Design the gripping half of a prosthetic finger's middle phalanx. Two fingers use it, so 60 a year, without moulds. Datum: the rear joint's pin, x to the tip, z out of the back.

- Three chain links lie on z = 0 between pins at x = 0 and 38.1. They are 5.3, 7.5 and 5.3 wide and 8.4 high. Their pins are 3.6 thick and 8.8 long.
- The back half lies above. One M3 screw at x = 18.6 needs a captive hexagon nut.
- The joints must stop at 66° behind and 36° ahead.
- A 0.8 mm closing cord, up to 85 N, leaves for the fingertip at y = 4.8, z = −7. It arrives from the palm at y = 5.8, at an angle that changes as the finger bends, from 1° to 64° below the chain's line. Ceramic guides are available: 3 × 3 mm, and 4 × 5 mm for turns up to 45° from their axis.
- A 3 × 3 mm heat sensor must touch what is held. Leads run past at y = −6.1.
- A bag's handle may press here with 26 N.

The cord decides the inside. It would saw through nylon at the rear bend, so the larger guide sits there at x = 7.7, tilted 32° to split the changing angle. A 7.2 mm boss backs it. The smaller guide sits at the front, where the joint bends only 36°. A 2 mm hole joins them.

The pad is 10 mm deep, or 11.4 at the larger guide's boss, and 21 to 22 wide, which gives a handle a broad, rounded seat, but for that boss. It stands 1.4 mm proud at x = 7.5, so a flat thing rests on it and on the front edge at x = 34, and misses the sensor at x = 26 by 1.4 × 8 / 26.5 = 0.4 mm. As drawn, the part fails that need. The pad must be made 11.4 mm deep throughout, with the sensor flush in the new face; to trim the boss instead would bare the guide where the cord presses hardest. The chain's imprint is in its top face. The nut sits in a 5.8 mm hexagon pocket and bears at z = −4.9, so the screw can be turned from the back alone.

Cheeks outside y = −4.75 meet their neighbours below the pins at 66° and 36°. Each face leans by half its joint's angle.

The sensor's 3.1 mm seat at x = 26 puts its cap flush with the gripping face. Its leads leave by a slot under the chain and a 1.6 mm groove. Powder-printed PA12 takes these crossing passages, and side pockets save weight.

The part in CadQuery (millimetres):

```python
"""Long middle pad."""

import math
import cadquery as cq

PITCH = 12.7
LOBE = 4.2
WAIST = 2.8
PIN_D = 3.6
PIN_LONG = 8.8
LINK_WIDE = {"inner": 5.3, "outer": 7.5}
BED_PLAY = 0.25
SWING_PLAY = 0.5
BED_LEAD = (0.8, 1.8)
M3_CLEAR = 3.4
NUT_POCKET = 5.8
STOPS = ((0, 66), (0, 36))
SEAM = 0.6
CHEEK_Y, CHEEK_HIGH, CHEEK_NOTCH = -4.75, 9, 2.5
SUNK = -4.9
ROWS = [(3, 21, 10, 12), (10, 22, 10, 13), (22, 22, 10, 13), (34, 21, 10, 12)]  # x, wide, pad, crown
CHAIN = ("inner", "outer", "inner")
SCREW_X = 18.6
SENSOR_X = 26
BELL_X, BELL_SLOPE = 7.7, 32
BLOCK_WALL, BLOCK_END, BLOCK_SPINE, CHEEK_LONG = 1.6, 2, 5.3, 8  # backs and pads are cored out from the seam, beside their spine and clear of their cheeks
CORD_Y, CORD_Z = 4.8, -7
CORD_HOLE = 2
EYELET_D, EYELET_LONG = 3, 3
BELL_D, BELL_LONG, BELL_Y, BELL_BOSS = 4, 5, 5.8, 7.2
LOOM_D, LOOM_Y, LOOM_GROOVE = 0.6, -6.1, 1.6
SENSOR_LONG = 3
SENSOR_SEAT = 3.1
SENSOR_Y = -2
GLUE_PLAY = 0.1


def polar(r, angle):
    return cq.Vector(r * math.cos(math.radians(angle)), r * math.sin(math.radians(angle)))


def rod(a, b, d):
    a, b = cq.Vector(*a), cq.Vector(*b)
    return cq.Workplane(obj=cq.Solid.makeCylinder(d / 2, (b - a).Length, a, b - a))


def smooth(rows, x):
    """The row at x, on curves that pass through the rows and never overshoot them."""
    k = max(0, min(len(rows) - 2, sum(r[0] <= x for r in rows) - 1))
    rates = [[(v - u) / (b[0] - a[0]) for u, v in zip(a, b)] for a, b in zip(rows, rows[1:])]
    slopes = [rates[0], *([2 * p * q / (p + q) if p * q > 0 else 0 for p, q in zip(a, b)] for a, b in zip(rates, rates[1:])), rates[-1]]
    h = rows[k + 1][0] - rows[k][0]
    t = (x - rows[k][0]) / h
    return [(1 + 2 * t) * (1 - t) ** 2 * a + t * (1 - t) ** 2 * h * p + t * t * (3 - 2 * t) * b + t * t * (t - 1) * h * q
            for a, b, p, q in zip(rows[k], rows[k + 1], slopes[k], slopes[k + 1])]


def link_outline(grow=0.0):
    hollow = (PITCH ** 2 / 4 + WAIST ** 2 - LOBE ** 2) / (2 * (LOBE - WAIST))
    touch = cq.Vector(PITCH / 2, WAIST + hollow).normalized() * (LOBE + grow)
    return (
        cq.Workplane("XZ")
        .moveTo(touch.x, -touch.y)
        .threePointArc((-LOBE - grow, 0), (touch.x, touch.y))
        .threePointArc((PITCH / 2, WAIST + grow), (PITCH - touch.x, touch.y))
        .threePointArc((PITCH + LOBE + grow, 0), (PITCH - touch.x, -touch.y))
        .threePointArc((PITCH / 2, -WAIST - grow), (touch.x, -touch.y))
        .close()
    )


def link_bed(kind):
    """A link's imprint, which bears on its plates' edges and flanks, with a lead-in at the seam."""
    half, (mouth, grip) = LINK_WIDE[kind] / 2, BED_LEAD
    side = [(half, -grip), (half + BED_PLAY, -mouth), (half + BED_PLAY, mouth), (half, grip)]
    bed = (
        cq.Workplane("YZ")
        .polyline([*side, *((-y, -z) for y, z in side)])
        .close()
        .extrude(2 * PITCH, both=True)
        .intersect(link_outline(BED_PLAY).extrude(PITCH, both=True))
        .union(link_outline().extrude(half, both=True))
    )
    if kind == "outer":
        pins = (
            cq.Workplane("XZ")
            .pushPoints([(0, 0), (PITCH, 0)])
            .circle(PIN_D / 2 + BED_PLAY)
            .extrude(PIN_LONG / 2 + BED_PLAY, both=True)
        )
        bed = bed.union(pins)
    return bed


def swing_room(x, toward, most, least=-6):
    """The room that the next link, which lies toward +1 or -1 of the pin at x, sweeps from least to most degrees."""
    r, turns = LOBE + SWING_PLAY, [least, (least + most) / 2, most]
    rim = [polar(r, 90 - least), polar(r, 90 - least) + polar(30, -least), *(polar(34, -t) for t in turns),
           polar(r, -90 - most) + polar(30, -most), polar(r, -90 - most)]
    flip = lambda p: (x + toward * p.x, p.y)
    return (
        cq.Workplane("XZ")
        .polyline([flip(p) for p in rim])
        .threePointArc(flip(polar(r, 180 - turns[1])), flip(rim[0]))
        .close()
        .extrude(-CHEEK_Y, both=True)
    )


def stop_gap(x, toward, least, most):
    """What is cut from a piece that lies toward +1 or -1 of the pin at x, so that its faces meet the next one's at least and at most degrees."""
    corners = [cq.Vector(0, 0), polar(22, 90 + least / 2), cq.Vector(-22, 22), cq.Vector(-22, -22), polar(22, most / 2 - 90)]
    notch = cq.Workplane("XZ", origin=(x, 0, 0)).circle(CHEEK_NOTCH).extrude(20)
    return (
        cq.Workplane("XZ")
        .polyline([(x + toward * p.x, p.y) for p in corners])
        .close()
        .extrude(20, both=True)
        .union(notch)
    )


def block_section(x, wide, deep, crown):
    """Half a block's outline; the edge at the seam is broken."""
    belly = (crown / 2 + (wide - crown) / 2 * 0.74, -(deep + SEAM) * 0.54)
    return (
        cq.Workplane("YZ", origin=(x, 0, 0))
        .moveTo(wide / 2 - SEAM, 0)
        .lineTo(wide / 2, -SEAM)
        .threePointArc(belly, (crown / 2, -deep))
        .lineTo(-crown / 2, -deep)
        .threePointArc((-belly[0], belly[1]), (-wide / 2, -SEAM))
        .lineTo(-wide / 2 + SEAM, 0)
        .close()
    )


def block_body(rows):
    first, last = rows[0][0], rows[-1][0]
    even = [smooth(rows, first + (last - first) * math.sin(k * math.pi / 24)) for k in range(11)] + [rows[-1]]
    return cq.Workplane(obj=cq.Solid.makeLoft([block_section(*row).val() for row in even]))


def cheek(row, pin):
    """The thumb side of a block's end, run on past the pin."""
    room = cq.Workplane("XY").box(120, 20, 2 * CHEEK_HIGH).translate((0, CHEEK_Y - 10, 0))
    reach = pin - row[0]
    return block_section(*row).extrude(reach + math.copysign(1, reach)).intersect(room)


def block_core():
    """The pockets in the pad. A spine stays along the chain, round the spring and the screws, and a sleeve round the cord."""
    first, last = ROWS[0][0] + BLOCK_END, ROWS[-1][0] - BLOCK_END
    rows = [smooth(ROWS, first + (last - first) * k / 6) for k in range(7)]
    sections = [block_section(x, wide - 2 * BLOCK_WALL, deep - BLOCK_WALL + SEAM, crown - BLOCK_WALL).val() for x, wide, deep, crown in rows]
    core = cq.Workplane(obj=cq.Solid.makeLoft(sections)).translate((0, 0, SEAM))

    # between the cheeks
    rear = CHEEK_LONG + CHEEK_NOTCH
    thumb_side = (
        cq.Workplane("XY", origin=(rear, -BLOCK_SPINE - 20, 0))
        .box(len(CHAIN) * PITCH - 2 * rear, 20, 40, centered=(False, False, True))
    )
    # above the cord and ahead of the bell
    cord_side = (
        cq.Workplane("XY", origin=(2 * BELL_X - BLOCK_END, BLOCK_SPINE, CORD_Z + CORD_HOLE / 2 + BLOCK_WALL))
        .box(40, 20, 20, centered=False)
    )
    return core.intersect(thumb_side.union(cord_side))


# the outer shape, with a boss round the bell
bell_place = cq.Location((BELL_X, BELL_Y, CORD_Z), (0, -90 - BELL_SLOPE, 0))
boss = (
    cq.Workplane("XZ")
    .polyline([
        (0, -BELL_LONG / 2 - BELL_D / 2),
        (BELL_D / 2, -BELL_LONG / 2 - BELL_D / 2),
        (BELL_BOSS / 2, -BELL_LONG / 2),
        (BELL_BOSS / 2, BELL_LONG / 2),
        (0, BELL_LONG / 2),
    ])
    .close()
    .revolve(360, (0, 0), (0, 1))
)
pad = block_body(ROWS).union(cheek(ROWS[0], 0)).union(cq.Workplane(obj=boss.val().moved(bell_place)))

# the joints' stops and room
pad = pad.cut(stop_gap(0, 1, *STOPS[0])).cut(swing_room(0, -1, STOPS[0][1]))
front_pin = len(CHAIN) * PITCH
pad = pad.union(cheek(ROWS[-1], front_pin))
pad = pad.cut(stop_gap(front_pin, -1, *STOPS[1])).cut(swing_room(front_pin, 1, STOPS[1][1]))

# the chain's bed
for k, kind in enumerate(CHAIN):
    pad = pad.cut(link_bed(kind).translate((k * PITCH, 0, 0)))

pad = pad.cut(block_core())

# the screw's hole and its nut's pocket
pad = pad.cut(cq.Workplane("XY").center(SCREW_X, 0).circle(M3_CLEAR / 2).extrude(20, both=True))
pad = pad.cut(
    cq.Workplane("XY", origin=(SCREW_X, 0, SUNK))
    .polygon(6, NUT_POCKET / math.cos(math.pi / 6))
    .extrude(-10)
)

# the cord's hole, with the seats of the bell and the eyelet at its mouths
eyelet_x = ROWS[-1][0]
pad = pad.cut(rod((BELL_X, BELL_Y, CORD_Z), (eyelet_x - EYELET_LONG / 2, CORD_Y, CORD_Z), CORD_HOLE))
pad = pad.cut(
    cq.Workplane(cq.Plane(bell_place))
    .workplane(offset=-BELL_LONG / 2)
    .circle((BELL_D + GLUE_PLAY) / 2)
    .extrude(3 * BELL_LONG)
)
pad = pad.cut(
    cq.Workplane("YZ", origin=(eyelet_x - EYELET_LONG, CORD_Y, CORD_Z))
    .circle((EYELET_D + GLUE_PLAY) / 2)
    .extrude(3 * EYELET_LONG)
)

# the loom's groove
pad = pad.cut(cq.Workplane("XY").box(60, LOOM_GROOVE, LOOM_GROOVE).translate((20, LOOM_Y, -LOOM_GROOVE / 2)))

# the thermistor's seat
tail_z = SENSOR_LONG - smooth(ROWS, SENSOR_X)[2]
pad = pad.cut(
    cq.Workplane("XY", origin=(SENSOR_X, SENSOR_Y, tail_z))
    .circle(SENSOR_SEAT / 2)
    .extrude(-SENSOR_LONG - 1)
)

# the lead's slot, under the chain
pad = pad.cut(
    cq.Workplane("XY", origin=(SENSOR_X, LOOM_Y + LOOM_D / 2, tail_z - LOOM_D))
    .box(LOOM_GROOVE, SENSOR_Y - LOOM_Y + LOOM_D / 2, LOOM_D - tail_z, centered=(True, False, False))
)

result = pad
```
